- Protects a motor's output shaft from knocks and damp between factory and customer, then is thrown away.
- Shaft, measured from its free end: 35 mm diameter for 75 mm, then a larger shoulder. The end has a 0.5 mm chamfer and a threaded centre hole.
- A key 10 mm wide lies from 11 to 71 mm; its top is 20.5 mm from the axis. It stays in place under the cover.
- The cover must not touch the shoulder or the seal behind it.
- Pushed on and pulled off by hand, without tools. It must stay on when the motor is tipped in its box.
- It must not scratch the ground surface.
- 3,000 a year, at the lowest piece price.

A soft cap that stretches needs no fastener, so I mould it in LDPE. Only a short seat grips: 34.6 mm bore over 2.4 mm of length, stretched by 0.4 mm, or 1.2%. At 200 MPa stiffness that gives a pull of roughly 20 N, easy by hand but far above the cap's own weight.

Beyond the seat the bore opens from 35.4 to 37.4 mm. It slides on freely there, and the taper releases the core. A hood covers the key with 0.2 mm to spare at its outer end and more towards the mouth, so the sleeve goes on in one position only.

The closed end is 1.4 mm thick, with a 1.5 mm hole that lets trapped air out. The hole and the open mouth also let damp air in, so the sleeve alone does not keep the steel from rusting: the shaft must be wiped with rust-preventing oil before the sleeve goes on. Oil may cut the pull to a third, about 7 N, still far above the cap's weight of 0.14 N. The sleeve is 76.5 mm long and sits 1.5 mm short of the shoulder. Three pads inside the closed end, 1.6 mm high and 12 mm from the axis, stop it there: the shaft's end lands on them. Without them the shaft's end would have 1.6 mm to go before it met the closed end, so a firm push could set the mouth against the shoulder. A gap of 0.5 mm would be too small, since an LDPE part this long can come out 0.5 mm too long and use it up; 1.5 mm still leaves 1 mm then. The key, which ends 4 mm short of the shoulder, stays covered, with 2.5 mm of sleeve beyond it. A thicker rim at the mouth gives fingers a hold and takes the gate.

The model, in build123d:

```python
"""Shaft sleeve. Shipping sleeve, pulled off before use; a short straight seat stretches over the shaft's end. z = 0 is its closed end; the shaft's free end lies at z = 3, and the key on +y.
SHAFT_SHOULDER, SLEEVE_TIP and SLEEVE_MOUTH count from the motor's mounting face instead, where the free end is at -79."""

from build123d import *

SHAFT_D = 35
SHAFT_SHOULDER = -4
SLEEVE_TIP, SLEEVE_MOUTH = -82, SHAFT_SHOULDER - 1.5
SLEEVE_GRIP = 34.6
SUB = Mode.SUBTRACT
DOWN = (Align.CENTER, Align.CENTER, Align.MAX)


def outline(points, plane=Plane.XY, radius=0):
    """A closed polygon on a plane, its corners rounded if a radius is given."""
    points = list(points)
    if sum(a[0] * b[1] - b[0] * a[1] for a, b in zip(points, points[1:] + points[:1])) < 0:
        points.reverse()
    with BuildSketch(plane) as sketch:
        Polygon(*points, align=None)
        if radius:
            fillet(sketch.vertices(), radius)
    return sketch.sketch


def turn(points, mode=Mode.ADD):
    """Revolves a half section of (radius, z) about z."""
    revolve(outline(points, Plane.XZ), Axis.Z, mode=mode)


def holes(places, d, depth):
    """Plain holes, down from each place."""
    with Locations(*places):
        Cylinder(d / 2, depth, align=DOWN, mode=SUB)


def at(points, z, flip=False):
    """Places at height z that look up, or down if flipped."""
    return [Location((x, y, z), (180 * flip, 0, 0)) for x, y in points]


def sleeve_rib(rows, mode):
    """The hood over the key: rows of z, half width and height."""
    loft([outline([(-w, 12), (w, 12), (w, top), (-w, top)], Plane.XY.offset(z)) for z, w, top in rows], ruled=True, mode=mode)


length, grip = SLEEVE_MOUTH - SLEEVE_TIP, SLEEVE_GRIP / 2
with BuildPart() as part:
    turn([(0, 0), (18.7, 0), (19.2, 0.5), (20.1, length - 1.2), (20.8, length - 1.2), (20.8, length), (0, length)])
    sleeve_rib([(0.6, 6.1, 17.6), (12, 6.35, 21.8), (length, 7.5, 23)], Mode.ADD)
    turn([(0, 1.4), (grip - 0.3, 1.4), (grip, 3.6), (grip, 6), (SHAFT_D / 2 + 0.2, 7), (18.7, length), (0, length)], SUB)
    sleeve_rib([(7.2, 5.1, 16.5), (13, 5.2, 20.7), (length, 6.3, 21.8)], SUB)
    holes(at([(0, 0)], 1.4), 1.5, 1.4)
    with PolarLocations(12, 3):  # pads on which the shaft's end lands, so that the mouth stays off the shoulder
        with Locations((0, 0, 3)):
            Cone(2.1, 2, 1.6, align=DOWN)

result = part.part
```
